Design the clockwise propeller, seen from above, for a toy quadcopter: 200,000 a year, each lifting 18 g at 33,000 rpm on about 0.84 mN·m. Measured up from the motor can's front face, the plain 0.8 mm shaft ends at 4.5 mm, the motor's bush stands to 0.2, and a fixed cap reaches 0.8 with a 3 mm hole round the shaft; a guard ring, 44.7 mm in bore at its narrowest, spans -2 to 6.8, and three fixed spokes rise in a straight line from -3.8 at radius 4.8 to 3.8 at radius 22.7. Parents push it on and pull it off by hand, it strikes furniture, and it must be told from its anticlockwise partner without reading.

Thin blades that hit furniture need toughness, so this is PA6, injection-moulded.

At 41 mm across, the tips clear the ring by 1.85 mm and the spokes by about 1.2 mm. The two blades twist from 40° at the root to 14° at the tip, since the inner part moves more slowly. They are up to 6 mm wide in plan, with a hollow underside and a round leading edge. Most of the blade is 0.7 mm thick in the middle and 0.3 mm at the edges.

Only the press fit drives the hub. Its bore is 0.75 ± 0.03 mm, 0.02 to 0.08 mm under the shaft, and has to be gauged. The bore is blind and 3.8 mm deep, so the hub stops on the shaft's end, 0.5 mm above the bush. The 2.3 mm stem turns freely in the cap's hole.

A small pip under each blade, 5.5 mm from the axis, marks the clockwise hand by touch.

CAD program (FreeCAD, mm):

```python
"""Propeller CW. z = 0 is the hub's foot, 0.7 above the motor can's front face; POD_TOP, MOTOR_TOP (that face) and HUB_Z (the foot) are heights in the aircraft."""

import FreeCAD as App
import Part
from FreeCAD import Vector
from math import cos, radians, sin, tan

WALL = 0.8
DRAFT = 0.6  # degrees, on the pips and the dimple in the hub's top; the shaft's bore is straight
SLOPE = tan(radians(DRAFT))
POD_TOP = 19
PIP_D = 1.6
PIP_H = 0.3
CAP_H = 4.4
SHAFT_OUT = 4.5
MOTOR_TOP = POD_TOP + CAP_H - WALL
HUB_D, STEM_D, HUB_Z, HUB_H = 3, 2.3, 23.3, 5.3
HUB_BORE = 0.75  # the trade's size for a 0.8 shaft, so that spare propellers fit
HUB_DEPTH, HUB_DIMPLE = MOTOR_TOP + SHAFT_OUT - HUB_Z, 0.6  # the bore is blind and stops on the shaft's end, 0.5 above the motor's bush
BLADE_T, BLADE_EDGE = 0.7, 0.3
BLADE_CAMBER = 0.065  # of the chord; the underside is hollow
BLADE = [(0.6, 2, 40, 2.9), (2.5, 3.8, 35, 2.9), (5.5, 5.2, 28, 3), (9, 6, 23, 3.1), (12.5, 6, 19, 3.2), (15.5, 5.4, 16.5, 3.3),
         (18, 4.3, 15, 3.45), (19.5, 3, 14, 3.6), (20.2, 1.9, 14, 3.65), (20.5, 0.9, 14, 3.7)]


def turned(profile):
    """A profile of (radius, z) revolved about Z; a third number rounds that corner."""
    points = [Vector(p[0], 0, p[1]) for p in profile]
    edges = []
    end = points[0]
    for i in range(1, len(points)):
        corner = points[i]
        if len(profile[i]) == 3:
            radius = profile[i][2]
            back = (points[i - 1] - corner).normalize()
            ahead = (points[i + 1] - corner).normalize()
            inward = (back + ahead).normalize()
            half = back.getAngle(ahead) / 2
            length = radius / tan(half)
            first, last = corner + back * length, corner + ahead * length
            middle = corner + inward * (radius / sin(half) - radius)
            edges.append(Part.LineSegment(end, first).toShape())
            edges.append(Part.Arc(first, middle, last).toShape())
            end = last
        else:
            edges.append(Part.LineSegment(end, corner).toShape())
            end = corner
    edges.append(Part.LineSegment(end, points[0]).toShape())
    return Part.Face(Part.Wire(edges)).revolve(Vector(0, 0, 0), Vector(0, 0, 1), 360)


def pin(d, root, tip):
    """A boss or a cored hole along Z, d across at its tip, drafted from its root."""
    height = root - tip
    return Part.makeCone(d / 2, d / 2 + height * SLOPE, height, Vector(0, 0, tip))


def camber(width, angle):
    """How far a blade's mean line rises over its chord, measured along the shaft."""
    return BLADE_CAMBER * width / cos(radians(angle)) ** 2


def bezier(*poles):
    curve = Part.BezierCurve()
    curve.setPoles(list(poles))
    return curve.toShape()


hand = -1

sections = []
for r, width, angle, z in BLADE:
    lead, nose, rise = hand * width / 2, hand * (width - BLADE_EDGE) / 2, width / 2 * tan(radians(angle))
    rim, belly = (t / cos(radians(angle)) for t in (BLADE_EDGE, min(BLADE_T - BLADE_EDGE, width / 7)))
    low, high = z - rim / 2, z + rim / 2
    under, over = ((camber(width, angle) + face * belly / 2) * 4 / 3 for face in (-1, 1))
    sections.append(Part.Wire([
        Part.LineSegment(Vector(r, -lead, low - rise), Vector(r, -lead, high - rise)).toShape(),
        bezier(Vector(r, -lead, high - rise), Vector(r, -lead / 2, high - rise / 2 + over),
               Vector(r, lead / 2, high + rise / 2 + over), Vector(r, nose, high + rise)),
        Part.Arc(Vector(r, nose, high + rise), Vector(r, lead, z + rise), Vector(r, nose, low + rise)).toShape(),
        bezier(Vector(r, nose, low + rise), Vector(r, lead / 2, low + rise / 2 + under),
               Vector(r, -lead / 2, low - rise / 2 + under), Vector(r, -lead, low - rise)),
    ]))
blade = Part.makeLoft(sections, True, False, False, 8)

# the pip under each clockwise blade
r, width, angle, z = BLADE[2]
pip = pin(PIP_D / 2, z + camber(width, angle), z - PIP_H).translated(Vector(r, 0, 0))
blade = blade.fuse(pip).removeSplitter()

part = turned([(0, 0), (STEM_D / 2, 0), (STEM_D / 2 + 0.1, 1.6, 4), (HUB_D / 2, BLADE[0][3] + 0.3, 4), (HUB_D / 2 - 0.03, HUB_H, 1.05), (0, HUB_H)])
for turn in (0, 180):
    part = part.fuse(blade.rotated(Vector(0, 0, 0), Vector(0, 0, 1), turn))
part = part.removeSplitter()
part = part.cut(turned([(0, 0), (HUB_BORE / 2 + 0.2, 0), (HUB_BORE / 2, 0.3), (HUB_BORE / 2, HUB_DEPTH), (0, HUB_DEPTH)]))
part = part.cut(pin(HUB_BORE, HUB_H, HUB_H - HUB_DIMPLE))

result = part
Part.show(result)
```
